Pan and shoulder of a robot arm each need this hollow motor shaft, 200 a year in all, which drives a gear of 100 or 160 to 1 at up to 2,700 rpm. Measured back from the gear's input face, which is 42 mm across with six M3 threads 4.5 mm deep on a 35.5 mm circle, it carries a magnet rotor with a 51 mm bore at 4 to 21 mm, a 20 x 32 x 7 mm bearing at 27 to 34 mm, a brake hub at 34 to 47 mm with a 20.05 mm bore, which is round up to 36.5 mm and has two flats 19.05 mm apart from there on, and an encoder ring with a 20.04 mm bore and a set screw at 47 to 52 mm. A cable tube 14 mm across passes through and hardly turns. The motor gives 2 N m at its peak and the brake 0.8 N m.

The gear multiplies this shaft's inertia by the square of its ratio, up to 25,600, so weight at the rim costs acceleration. Steel would weigh nearly three times as much. I turn the shaft from 7075-T6, whose hardness suits the brake's flats and the set screw.

The front is a disc with a 2 mm deep recess that centres the gear's input. Screws pass through it from behind. A 57 mm collar locates the rotor, which is bonded to a seat 12 mm long. Six 8 mm holes between the screws take out about 14 g.

Behind the disc the shaft drops to 22 mm, then to the 20 mm journal. Its 16 mm bore leaves 1 mm round the cable tube. The flats cut the wall to 1.5 mm at its thinnest, but only the brake's torque passes there: 800 × 10 / 9,270 = 0.9 MPa in the round tube, and not much more across the flats. The set screw must be done up lightly on so thin a wall.

The part in OpenSCAD (millimetres):

```openscad
// Rotor shaft 25. z = 0 is the seat of the gear's flange; the gear's input face lies at z = -33.5, and what the brief measures back from it runs down.

$fn = 180;
eps = 0.01;

LEAD_IN = 0.5;
FIT = 0.02;  // play of a spigot in its seat
RING_PRESS = 0.01;
CLEARANCE = 3.4;  // M3

REAR_WALL = 9.5;
COIL_ROOM = 2;
PILOT = 2;
SHAFT_WINDOW = 8;  // they lighten the largest rotor shaft
SHAFT_WINDOWS = 33;
BRAKE_SEAT = 1.5;
BRAKE_LENGTH = 12;
TAIL_GAP = 0.5;
RING_WIDTH = 5;
SHAFT_COLLAR = 4;
SHAFT_BODY = 16;
MAGNET_OVERHANG = 2;
SHAFT_FLAT = 0.5;
SHAFT_TAIL = BRAKE_LENGTH - BRAKE_SEAT + TAIL_GAP + RING_WIDTH;
BEARING_WIDTH = 7;  // 6804

// Tail
tail_journal = 20;
tail_shoulder = 22;
tail_bore = 16;

// Reducer
end = -33.5;
input = 42;
input_circle = 35.5;

// Motor
motor_stack = 13;
motor_coils = 5.5;  // end windings, at each end
motor_bore = 51;

// Levels
stack_front = end - SHAFT_COLLAR - MAGNET_OVERHANG;
stack_rear = stack_front - motor_stack;
wall = stack_rear - motor_coils - COIL_ROOM;
rear = wall - REAR_WALL;
brake_seat = rear + BRAKE_SEAT;
bearing_level = brake_seat + TAIL_GAP + BEARING_WIDTH;  // the rear bearing's face toward the motor
tip = rear - SHAFT_TAIL;
body = end - SHAFT_BODY;

// Radii
journal = (tail_journal + RING_PRESS) / 2;
rotor = (motor_bore - 0.03) / 2;
collar = motor_bore / 2 + 3;
recess = (input + FIT) / 2;

// From the tail to the collar.
shaft_outside = [
    [journal - 0.3, tip],
    [journal, tip + 0.3],
    [journal, bearing_level],
    [tail_shoulder / 2, bearing_level],
    [tail_shoulder / 2, body],
    [rotor - 0.3, body],
    [rotor, body + 0.3],
    [rotor, end - SHAFT_COLLAR],
    [collar, end - SHAFT_COLLAR],
    [collar, end + PILOT]
];

shaft_inside = [
    [recess + LEAD_IN, end + PILOT],
    [recess, end + PILOT - LEAD_IN],
    [recess, end],
    [tail_bore / 2, end],
    [tail_bore / 2, tip]
];

// Evenly spaced holes through the shaft's body.
module body_holes(circle_diameter, count, start, diameter) {
    for (k = [0 : count - 1])
        rotate([0, 0, start + 360 * k / count])
            translate([circle_diameter / 2, 0, body - eps])
                cylinder(d = diameter, h = SHAFT_BODY + 2 * eps);
}

// two flats drive the brake's hub, and one takes the encoder's set screw
module flats() {
    for (side = [-1, 1])
        translate([-tail_journal / 2,
                   side * (tail_journal / 2 - SHAFT_FLAT + 1) - 1,
                   tip - eps])
            cube([tail_journal, 2, SHAFT_TAIL + eps]);
}

difference() {
    rotate_extrude()
        polygon(concat(shaft_outside, shaft_inside));
    body_holes(input_circle, 6, 0, CLEARANCE);
    body_holes(SHAFT_WINDOWS, 6, 30, SHAFT_WINDOW);
    flats();
}
```
